Two toy car doors stand up like wings on a robot's shoulders, and a child swings them by hand. Design the pivot that carries both.

Measured outward from the centre line, the same on each side:
- a 4 mm steel frame plate begins at 205 mm, with a 12.2 mm hole
- a 4 mm steel stop flange, also with a 12.2 mm hole, has its outer face at 300 and must be fixed to the pivot
- the door's moulded hub, 12.2 mm bore, runs from 300 to 326
- next come a 2.5 mm washer and a spring held at 15 mm, pushing with 330 N
- an M10 washer, 2 mm thick, and an M10 locknut 11.4 mm high close the stack
- a cap's inner face lies at 360.5

The space between the frame plates is free. Allow for a child grabbing a door with 200 N at 340 mm. 10,000 a year.

One bar right across keeps both doors on the same axis, and two frame plates 410 mm apart hold it. Separate stubs would each hang from a single 4 mm plate.

A 200 N grab acts 131 mm outside the plate: 26.2 N m / 170 mm³ = 154 MPa in a 12 mm bar. S355 leaves a good margin and can be welded to plates and flanges.

Bright bar needs turning only at its ends. Each shoulder lies at 300 + 26 + 2.5 + 15 = 343.5 mm. The washer seats on it, so the nut can be fully tightened and the spring still stands at 15 mm. Nobody has to adjust the friction.

Beyond the shoulder are a 7.7 mm relief, 2.5 mm long, and an M10 thread ending 16 mm out, at 359.5. That fills the locknut and stays 1 mm inside the cap. Overall length is 719 mm.

CAD program (build123d, mm):

```python
"""Door shaft."""

from build123d import *

SHAFT_D = 12
FLANGE_T = 2
THREAD_D = 10
AXLE_WASHER_T = 2.5
REAR_WHEEL_X = 291
FRONT_WHEEL_X = 253
HUB_OUT = 14
REAR_FLOAT, FRONT_FLOAT = 1.7, 0.5  # end float: the rear takes up the scatter of welded frame, gearbox and hub, the front that of the hub alone
REAR_SHOULDER, FRONT_SHOULDER = (HUB_OUT + FLANGE_T + play for play in (REAR_FLOAT, FRONT_FLOAT))  # from a wheel's middle to its washer
END_L = 16  # a shaft's M10 end
SHOULDER_X = 205
DOOR_HUB_X = 300
ARM_X = 241
ARM_HALF = 58
STOP_RECESS = 4.5
ARM_HUB_X = ARM_X - ARM_HALF + STOP_RECESS
PIVOT_L = 26
SPRING_L = 15
PIVOT_SHOULDER = PIVOT_L + AXLE_WASHER_T + SPRING_L


def turned(outline, axis=Axis.Z, plane=Plane.XZ):
    """A solid of revolution from a half section."""
    with BuildPart() as part:
        with BuildSketch(plane):
            with BuildLine():
                Polyline(*outline, close=True)
            make_face()
        revolve(axis=axis)
    return part.part


RELIEF_D, RELIEF_L = 7.7, 2.5
SHAFTS = {
    "rear_axle": (SHAFT_D, *(("thread", way * (REAR_WHEEL_X + REAR_SHOULDER), END_L) for way in (-1, 1))),
    "stub_axle": (SHAFT_D, ("plain", SHOULDER_X - 5, 0), ("thread", FRONT_WHEEL_X + FRONT_SHOULDER, END_L)),
    "arm_shaft": (SHAFT_D, *(("thread", way * (ARM_HUB_X + PIVOT_SHOULDER), END_L) for way in (-1, 1))),
    "door_shaft": (SHAFT_D, *(("thread", way * (DOOR_HUB_X + PIVOT_SHOULDER), END_L) for way in (-1, 1))),
}


def end_profile(d, end, way):
    """A shaft's end as (radius, z), from the bar outward; way is 1 for the end toward +z."""
    kind, z, length = end
    steps = {"plain": [(d / 2, -0.8), (d / 2 - 0.8, 0)],
             "thread": [(d / 2, 0), (RELIEF_D / 2, 0), (RELIEF_D / 2, RELIEF_L), (THREAD_D / 2, RELIEF_L), (THREAD_D / 2, length - 1), (THREAD_D / 2 - 1, length)]}[kind]
    return [(radius, z + way * along) for radius, along in steps]


def shaft(d, low, high):
    outline = end_profile(d, low, -1)[::-1] + end_profile(d, high, 1)
    return turned([(0, outline[0][1]), *outline, (0, outline[-1][1])])


result = shaft(*SHAFTS['door_shaft'])
```
